The lowest crossbar of a garden tool rack supports the ends of five tool handles, up to 38 mm thick and 267 N in all. Its datums are its middle, front face and underside. Handles come down 30 mm behind the face, at 0, ±127 and ±257 mm; the outer places also take two 30 mm handles side by side. Two uprights are held to the face by M8 bolts at ±251.5 and ±326.5 mm, 15 and 45 mm up, whose tips reach 10 mm behind it. Each upright twists the bar with 38 Nm. Two 3 mm plates, 47 mm apart, carry it from the front and underside. A separate rear plate, 682 mm long and 55.6 mm high, closes its back and ends, 57 mm behind the face. A 45 mm tube stands inside, under the middle place. It lives outdoors; 2,000 are made yearly.

Twist calls for a closed box, but nuts and the inner tube must be welded inside first. The bar is therefore a channel, open to the rear until its plate goes in. It is laser-cut from 2 mm S355 and needs only two bends, so no die has to be paid for.

It is 60 mm high outside and 56 mm inside, which gives the rear plate 0.2 mm at top and bottom. The rear corners are rounded to follow that plate's bends.

The top has three 40 mm holes for 38 mm handles, and two slots of 74 x 41 mm for the pairs. The slots begin 10 mm behind the face, just where the bolts end. The floor takes the tools' weight and has an 8 mm drain hole under each opening.

Eight 10.5 mm holes in the face locate M8 weld nuts, so the bolts need no spanner inside the box.

CAD program (CadQuery, mm):

```python
"""Base bar. A channel, open to the rear until the back plate is welded in."""

import cadquery as cq

SHEET = 2  # base and uprights, which carry the fore-and-aft moment of the tools
THIN_SHEET = 1.2  # shelves and back plate
BEND_R, THIN_BEND_R = 3, 2
WIDTH = 682
BAR_DEPTH = 57
BASE_H = 60
TOOL_Y = 30
TOOL_PITCH = 127
BASE_HOLE = 40  # takes a 1-1/2 in shovel handle
SLOT_X, SLOT_L = 257, 74
SLOT_Y, SLOT_W = 30.5, 41  # clear of the bend and of the bolts' tips
DRAIN = 8  # in the floor under each opening
UPRIGHT_X = 289
BOLT_SPAN = 75
BASE_BOLT_PITCH = 30
SHANK = 45  # square tube that runs below the base; BASE_Z is counted from its underside
SHANK_GAP = 11  # between that tube and the base
PILOT_D = 10.5
BASE_Z = SHANK + SHANK_GAP
BASE_BOLT_ZS = [BASE_Z + (BASE_H + s * BASE_BOLT_PITCH) / 2 for s in (-1, 1)]
BOLT_XS = [s * UPRIGHT_X + k * BOLT_SPAN / 2 for s in (-1, 1) for k in (-1, 1)]


def pierced(part, sheet, tool_hole, bolt_drops):
    """A crossbar with its tool openings and the pilot holes of its weld nuts. Origin: middle of the top front edge."""
    tool_holes = (
        cq.Workplane("XY")
        .pushPoints([(n * TOOL_PITCH, TOOL_Y) for n in (-1, 0, 1)])
        .circle(tool_hole / 2)
        .extrude(-sheet)
    )
    slots = (
        cq.Workplane("XY")
        .pushPoints([(-SLOT_X, SLOT_Y), (SLOT_X, SLOT_Y)])
        .slot2D(SLOT_L, SLOT_W)
        .extrude(-sheet)
    )
    pilots = (
        cq.Workplane("XZ")
        .pushPoints([(x, -drop) for x in BOLT_XS for drop in bolt_drops])
        .circle(PILOT_D / 2)
        .extrude(-sheet)
    )
    return part.cut(tool_holes).cut(slots).cut(pilots)


base = (
    cq.Workplane("XY", origin=(0, 0, -BASE_H))
    .box(WIDTH, BAR_DEPTH, BASE_H, centered=(True, False, False))
    .edges("|X and <Y")
    .fillet(BEND_R + SHEET)
    .faces(">Y or <X or >X")
    .shell(-SHEET)
    .edges("|Z and >Y")
    .fillet(THIN_BEND_R + THIN_SHEET)  # follows the back plate's bends
)

# the floor that the tools stand on
drains = (
    cq.Workplane("XY", origin=(0, 0, -BASE_H))
    .pushPoints([(x, TOOL_Y) for x in (-SLOT_X, -TOOL_PITCH, 0, TOOL_PITCH, SLOT_X)])
    .circle(DRAIN / 2)
    .extrude(SHEET)
)
base = base.cut(drains)

result = pierced(base, SHEET, BASE_HOLE, [BASE_Z + BASE_H - z for z in BASE_BOLT_ZS])
```
